This quadcopter arm carries a geared rotor and folds out 130° anticlockwise, by hand. Datum: pivot axis and the seam with the cover below; folded, the arm points to −y; mm.

- Post: diameter 6.2. Above it a retainer, radius 5.45, z 1.25 to 4.65, has two sprung noses reaching radius 5.92 at 42° and 258° from +x when folded. They must hold the arm at both ends against 5 N·mm.
- A shell ring, radius 6.6, lies at z 6.15; the swing slot's roof is at z 7.3.
- The shell stops the arm at both ends: on its inner edge at (0.6,−26) when folded, and on its outer edge, x 11.9, when open.
- Motor: 8 × 16, axis (5.9,−58), front face z 5.
- Rotor: axis (5.9,−65.5), two bushes 3 × 2.5, outer flange faces z −3.8 and 6.3.
- Cover screw (6.25,−24); screws to a gear cap at (−2.5,−65.5) and (14.3,−65.5). All are 1.4 tapping screws with heads seated at z −1; the cover's is 5 long. The cap's inner radius is 8.9 about the rotor.
- Two 0.6 leads run from motor to body through the root.
- Guard slot 5 × 1, 11.7 beyond the rotor.
- Lift 0.44 N; knocks 5 N.
- 200,000 yearly.

Shaft and motor must stay 7.5 mm apart for the gears, so one ABS moulding holds both. It is an inverted channel with 1.0 mm side walls, open below for the leads and closed later by the cover. The top rises to z 7.1, and the core follows it and its chamfers, 1.0 mm inside them: a core that stopped level at z 5 would leave up to 2.1 mm between root and pod, and that would sink and warp. The core also reaches into the knuckle beside the root, which would be about 2.8 mm thick if it were solid. The cover screw's boss rises to the roof, at z 6.0 there. Its screw ends at z 4, but its hole goes on to z 5.9, as a solid end on the boss would sink too.

The motor pushes up into a sleeve 8 mm deep until it meets the 1.0 mm roof. The bushes sit at both ends of one tube, 10.1 mm over their flanges, to keep the shaft upright. All three seats have six sharp ribs that are crushed 0.1 mm, so the fit doesn't hang on the mould's last hundredth.

The root is a cup of 5.6 mm radius. The retainer lies over its 1.2 mm floor, and the leads enter by a window and leave by the open top. Four notches serve two noses at two positions. Each has one working flank, 50° where the nose is pulled and 10° where it is pushed, so the arm is held but never wedges.

A low lug beyond the pod carries the guard's slot. Solid, it would be 2.4 mm thick beside the slot and would sink too, so it has a pocket from below on each side of the slot, with 1.0 mm walls. Behind the slot at least 2.1 mm would be left up to the pod's hollow; a third pocket thins that to 1.5 mm, and goes no further so that the cover's rim still closes it.

The model, in build123d:

```python
"""Front right arm."""

import functools
import math
from build123d import *

WALL = 1.0
DRAFT, RIB_DRAFT, INSIDE_R = 1.0, 0.7, 0.4
FIT = 0.1  # a side, where one moulding locates another
PILOT_D = 1.1
CLEAR_D = 1.6
BOSS_D = 3.2
ARM_L, ARM_HALF, FOLD = 65.5, 5.3, 130
OFFSET = {"front": 5.9, "rear": 4.4}  # the beam lies outboard of the pivot
INNER_EDGE, OUTER_EDGE, BEND_Y = {"front": 0.6, "rear": -3.2}, {"front": 11.9, "rear": 7.6}, -28.0  # the beam near its root
KNUCKLE = {"front": [(11.9, -2.2), (9.3, 3.8), (2.6, 6.4)], "rear": [(7.6, 0.6), (3.4, 5.2)]}
ARM_TOP = 6.0
ARM_RIDGE = 7.1
ARM_DRAFT = 2.0
CREASE_Y, CREASE_ANGLE = -14.7, 16  # the valley across a front arm
ROOT_R, CUP_R, LEDGE_H, SILL_H = 7.0, 5.6, 1.2, 3.4
POST_R = 3.1
POST_PLAY = 0.1
COVER_SCREW_Y = -24.0
POD = (10.1, 6.2, 9.8)  # egg: radius round the rotor shaft, radius at the motor's end, their distance
POD_SCREW_X = 8.4
LUG_R, LUG_OUT, LUG_H, GUARD_SLOT = 8.2, 5.3, 2.4, (5.0, 1.0)  # socket for a propeller guard
CAP = (9.9, 4.6, 7.2)
RETAINER_ANGLE = 150
DETENT_R = 0.6
DETENT_SEAT_ANGLE = 108
DETENT_DEPTH = 0.32
NOTCH_SPARE = 0.1
STEEP_FLANK, FLAT_FLANK, NOTCH_BACK = 50, 10, 10
MOTOR_D = 8.0
MOTOR_L = 16.0
MOTOR_Z = ARM_TOP - WALL
MODULE = 0.3
PINION_TEETH = 9
GEAR_TEETH = 41
CENTRES = MODULE * (PINION_TEETH + GEAR_TEETH) / 2
BUSH_D = 3.0
BUSH_TUBE_Z, BUSH_SEAT, MOTOR_SEAT = -3.5, 2.7, MOTOR_L / 2
CRUSH_RIBS, CRUSH_ANGLE, CRUSH = 6, 60, 0.1  # sharp ribs in the seats of motor and bushes, and how far each tip is crushed


def slope(angle):
    return math.tan(math.radians(angle))


def polar(r, angle):
    return (r * math.cos(math.radians(angle)), r * math.sin(math.radians(angle)))


def outline(points, radius=0.0, corners=None):
    """A face through these points, with all its corners rounded, or those named and their mirror images."""
    face = Face(Wire.make_polygon([(x, y, 0) for x, y in points]))
    face = face if face.normal_at().Z > 0 else Face(Wire.make_polygon([(x, y, 0) for x, y in reversed(points)]))
    chosen = [v for v in face.vertices() if corners is None or any(math.dist((abs(v.X), v.Y), c) < 0.01 for c in corners)]
    return face.fillet_2d(radius, chosen) if radius else face


def oblong(x0, x1, y0, y1, radius=0.0):
    return outline([(x0, y0), (x1, y0), (x1, y1), (x0, y1)], radius)


def egg(size, inset=0.0, at=(0, 0)):
    """Two circles and their tangents: the large one at `at`, the small one toward +y."""
    large, small, apart = size[0] - inset, size[1] - inset, size[2]
    (c, s), (x, y) = polar(1, math.degrees(math.asin((large - small) / apart))), at
    a, b = [(x + k * large * c, y + large * s, 0) for k in (-1, 1)], [(x + k * small * c, y + apart + small * s, 0) for k in (1, -1)]
    return Face(Wire([Edge.make_three_point_arc(a[0], (x, y - large, 0), a[1]), Edge.make_line(a[1], b[0]), Edge.make_three_point_arc(b[0], (x, y + apart + small, 0), b[1]), Edge.make_line(b[1], a[0])]))


def drafted(face, z0, z1, draft=DRAFT):
    """The face, laid at z0, drawn to z1; it narrows on the way by the draft angle."""
    with BuildPart() as solid:
        extrude(face.moved(Location((0, 0, z0))), amount=abs(z1 - z0), dir=(0, 0, z1 - z0))
        if draft:
            sides = [f for f in solid.faces() if abs(f.normal_at().Z) < 0.01]
            return solid.part.solid().draft(sides, Plane((0, 0, z0), z_dir=(0, 0, z1 - z0)), draft)
    return solid.part.solid()


def rounded(core, z):
    """A core with its edges at z rounded."""
    return core.fillet(INSIDE_R, core.edges().filter_by_position(Axis.Z, z - 0.01, z + 0.01))


def rib(x0, x1, y0, y1, z0, z1, draft=RIB_DRAFT):
    return drafted(oblong(min(x0, x1), max(x0, x1), min(y0, y1), max(y0, y1)), z0, z1, draft)


def peg(at, d, z0, z1, draft=RIB_DRAFT):
    """A round boss or core pin of diameter d at z0."""
    plane = Plane((at[0], at[1], z0), x_dir=(1, 0, 0), z_dir=(0, 0, z1 - z0))
    if not draft:
        return Solid.make_cylinder(d / 2, abs(z1 - z0), plane)
    return Solid.make_cone(d / 2, d / 2 - abs(z1 - z0) * slope(draft), abs(z1 - z0), plane)


def across(points, x0, x1):
    """A side view (y, z), drawn from x0 to x1."""
    return Solid.extrude(Face(Wire.make_polygon([(x0, y, z) for y, z in points])), (x1 - x0, 0, 0))


def shaft_at(end):
    return (OFFSET[end], -ARM_L)


def motor_at(end):
    return (OFFSET[end], CENTRES - ARM_L)


def pod_screws(end):
    return [(OFFSET[end] + k * POD_SCREW_X, -ARM_L) for k in (1, -1)]


def pod_screw_holes(end):
    return [peg(at, CLEAR_D - 0.1, ARM_TOP, 0, -DRAFT) for at in pod_screws(end)]


def cover_screw(end):
    return ((INNER_EDGE[end] + OUTER_EDGE[end]) / 2, COVER_SCREW_Y)


def beam_edges(end, inset=0.0):
    """From the bend in the beam's inner edge, which only a rear arm has, round the pod's end, to the bend in its outer edge."""
    at_pod = [(OFFSET[end] + k * (ARM_HALF - inset), 6 - ARM_L) for k in (-1, 1)]
    inner = [(INNER_EDGE[end] + inset, BEND_Y)] if end == "rear" else []
    return [*inner, *at_pod, (OUTER_EDGE[end] - inset, BEND_Y)]


def beam(end):
    face = outline([*beam_edges(end), *KNUCKLE[end], (INNER_EDGE[end], 3)], 5, KNUCKLE[end][:-1])
    return face.fillet_2d(60, [v for v in face.vertices() if abs(v.Y - BEND_Y) < 0.01])


def top_cuts(inset=0.0):
    """What comes off a front arm's top: the valley, the fall toward the pod and the recess at the root; with an inset, what comes off the core below."""
    ridge, top = ARM_RIDGE - inset, ARM_TOP - inset
    valley = across([(11, ridge), (0, top + 0.05), (-4.5, ridge), (-4.5, 9), (11, 9)], -5, 20)
    fall = across([(-21, ridge), (17 - ARM_L, top), (-ARM_L, top), (-ARM_L, 9), (-21, 9)], -5, 20)
    return [valley.moved(Location((0, CREASE_Y, 0), (0, 0, CREASE_ANGLE))), fall, peg((0, 0), 2 * (ROOT_R + inset) - 0.2, top, 9, -DRAFT)]


def arm_room(end, z1, inset=WALL):
    """The channel in an arm, or in its cover, and the hollow of the pod."""
    root = [(OUTER_EDGE[end] - inset, -2.8), (OUTER_EDGE[end] - inset - 2.4, 2.7), (5.4, 4.1), (INNER_EDGE[end] + inset, -2)] if end == "front" else [(OUTER_EDGE[end] - inset, -6), (2, -3), (INNER_EDGE[end] + inset, -3)]
    with BuildPart() as room:
        channel = outline([*beam_edges(end, inset), *root], 1.2)
        if end == "front" and z1 > 0:  # the core follows the arm's top
            add(drafted(channel, 0, ARM_RIDGE - inset, ARM_DRAFT))
            chamfer(room.edges().group_by(Axis.Z)[-1], 0.6)  # leaves 1.0 under the beam's chamfer of 1.2
            for cut in top_cuts(inset):
                add(cut, mode=Mode.SUBTRACT)
        else:
            add(rounded(drafted(channel, 0, z1, ARM_DRAFT), z1))
        add(rounded(drafted(egg(POD, inset, shaft_at(end)), 0, z1, ARM_DRAFT), z1))
        add(peg((0, 0), 2 * ROOT_R - 0.4, 0, z1, -DRAFT), mode=Mode.SUBTRACT)
    return room.part


def notch(angle, way, flank):
    """The outline of a notch whose nose sits at this angle, and leaves it that way round (1 is anticlockwise) up a flank of even slope."""
    touch = Vector(CUP_R + DETENT_DEPTH - DETENT_R, 0) + Vector(polar(DETENT_R, flank))
    at = lambda r, turn: Vector(polar(r, angle + way * turn))
    on_flank = lambda r: at(r, math.degrees(math.atan2(touch.Y, touch.X) + math.log(touch.length / r) / slope(flank)))
    floor_r, mouth_r = CUP_R + DETENT_DEPTH + NOTCH_SPARE, CUP_R - 0.1
    foot, mouth, back = on_flank(floor_r), on_flank(mouth_r), at(floor_r, -NOTCH_BACK)
    corners = [mouth, at(CUP_R - 1, 0), at(mouth_r, -NOTCH_BACK - 4), back]
    floor = Edge.make_three_point_arc(back, at(floor_r, -NOTCH_BACK / 1.2), foot)
    return Face(Wire([floor, Edge.make_three_point_arc(foot, on_flank((floor_r + mouth_r) / 2), mouth), *[Edge.make_line(a, b) for a, b in zip(corners, corners[1:])]]))


@functools.cache
def root_cup():
    """The hollow root of an arm, open at the top, with its four notches and the window that the leads come through."""
    with BuildSketch() as bore:
        Circle(CUP_R)
        for side, (folded, opened) in ((1, (STEEP_FLANK, FLAT_FLANK)), (-1, (FLAT_FLANK, STEEP_FLANK))):
            seat = RETAINER_ANGLE + side * DETENT_SEAT_ANGLE
            add([notch(seat, -1, folded), notch(seat - FOLD, 1, opened)])
    with BuildPart() as cup:
        add([drafted(bore.face(), LEDGE_H, ARM_RIDGE + 1, -RIB_DRAFT), peg((0, 0), 2 * CUP_R + 0.7, ARM_TOP, ARM_TOP - 0.5, 45)])
        with BuildPart():
            add(peg((0, 0), 2 * ROOT_R - 0.2, SILL_H, ARM_RIDGE + 1, -RIB_DRAFT))
            add(drafted(outline([(0, 0), (2.5, -9), (6.5, -7)]), SILL_H, ARM_RIDGE + 1, -DRAFT), mode=Mode.INTERSECT)
    return cup.part


def ribbed_seat(at, d, floor_z, mouth_z):
    """The core for a part of diameter d: a loose bore with ribs, led in at its mouth, that the part crushes."""
    tip, high = d / 2 - CRUSH, 4 * CRUSH
    vee = outline([(tip, 0), *[(tip + high, k * high * slope(CRUSH_ANGLE / 2)) for k in (-1, 1)]])
    with BuildPart() as core:
        add(peg((0, 0), d + FIT / 2, floor_z, mouth_z, -0.55))
        with PolarLocations(0, CRUSH_RIBS):
            add(drafted(vee, floor_z, mouth_z, 0), mode=Mode.SUBTRACT)
        add(peg((0, 0), d + 3 * FIT, mouth_z, mouth_z - math.copysign(0.6, mouth_z - floor_z), 25))
    return core.part.moved(Location((*at, 0)))


def lug_pockets(end):
    """Cores in the lug: one on each side of the guard's slot, and one behind it, which the cover's rim closes."""
    (x, y), half, top = shaft_at(end), GUARD_SLOT[0] / 2, LUG_H - WALL
    with BuildPart() as pockets:
        add(peg((x, y - LUG_OUT), 2 * (LUG_R - WALL), 0, top, ARM_DRAFT))
        add([peg((x, y), 2 * POD[0], 0, top, -RIB_DRAFT), rib(x - half - WALL, x + half + WALL, y - 15, y, 0, top, -RIB_DRAFT)], mode=Mode.SUBTRACT)
        add(rib(x - half, x + half, y - POD[0] + 0.4, y - POD[0] + 2, 0, top))
    return pockets.part


@functools.cache
def arm(end):
    (x, y), ridge = shaft_at(end), ARM_RIDGE if end == "front" else ARM_TOP
    with BuildPart() as part:
        add(drafted(beam(end), 0, ridge, ARM_DRAFT))
        chamfer(part.edges().group_by(Axis.Z)[-1], 1.2 if end == "front" else 0.6)
        if end == "front":
            for cut in top_cuts():
                add(cut, mode=Mode.SUBTRACT)
        with BuildPart() as pod:
            add(drafted(egg(POD, 0, (x, y)), 0, ARM_TOP, ARM_DRAFT))
            fillet(pod.edges().group_by(Axis.Z)[-1], 0.4)
        with BuildPart() as lug:
            add(peg((x, y - LUG_OUT), 2 * LUG_R, 0, LUG_H, ARM_DRAFT))
            fillet(lug.edges().group_by(Axis.Z)[-1], 0.4)
        add(peg((0, 0), 2 * ROOT_R, 0, ARM_TOP, DRAFT))
        add(arm_room(end, ARM_TOP - WALL), mode=Mode.SUBTRACT)
        add([peg(motor_at(end), MOTOR_D + 2 * (WALL + FIT), MOTOR_Z - MOTOR_SEAT, MOTOR_Z, -0.55), peg((x, y), BUSH_D + 2 * (WALL + FIT), BUSH_TUBE_Z, MOTOR_Z, -RIB_DRAFT)])
        add([rib(x - 2, x + 2, y, y + CENTRES, MOTOR_Z - MOTOR_SEAT, MOTOR_Z, -RIB_DRAFT), peg(cover_screw(end), BOSS_D, 0, ridge - WALL, -RIB_DRAFT), *[rib(at[0] + k * 0.8, at[0] - k * 1.8, y - 1.8, y + 1.8, 0, MOTOR_Z, -RIB_DRAFT) for at, k in zip(pod_screws(end), (1, -1))]])
        with BuildSketch(Plane.XY.offset(ARM_TOP)):  # lip that centres the cap
            with Locations((x, y)):
                Circle(CAP[0] - WALL - FIT)
                Circle(CAP[0] - 2 * WALL - 2 * FIT, mode=Mode.SUBTRACT)
            add(oblong(x - 12, x + 12, y - 12, y - 3), mode=Mode.INTERSECT)
        extrude(amount=0.8)
        add([root_cup(), peg((0, 0), 2 * (POST_R + POST_PLAY), 0, LEDGE_H, 0)], mode=Mode.SUBTRACT)
        add([ribbed_seat(motor_at(end), MOTOR_D, MOTOR_Z, MOTOR_Z - MOTOR_SEAT), peg(motor_at(end), 4.2, MOTOR_Z, ARM_TOP, 0)], mode=Mode.SUBTRACT)
        add([ribbed_seat((x, y), BUSH_D, BUSH_TUBE_Z + BUSH_SEAT, BUSH_TUBE_Z), ribbed_seat((x, y), BUSH_D, ARM_TOP - BUSH_SEAT, ARM_TOP), peg((x, y), BUSH_D - 0.4, BUSH_TUBE_Z, ARM_TOP, DRAFT)], mode=Mode.SUBTRACT)
        add([peg(cover_screw(end), PILOT_D, 0, ridge - WALL - 0.2, 0), *pod_screw_holes(end)], mode=Mode.SUBTRACT)
        add(lug_pockets(end), mode=Mode.SUBTRACT)
        slot_y = y - POD[0] - 1.1
        add(rib(x - GUARD_SLOT[0] / 2, x + GUARD_SLOT[0] / 2, slot_y, slot_y - GUARD_SLOT[1], 0, LUG_H, 0), mode=Mode.SUBTRACT)
    return part.part


result = arm('front')
```
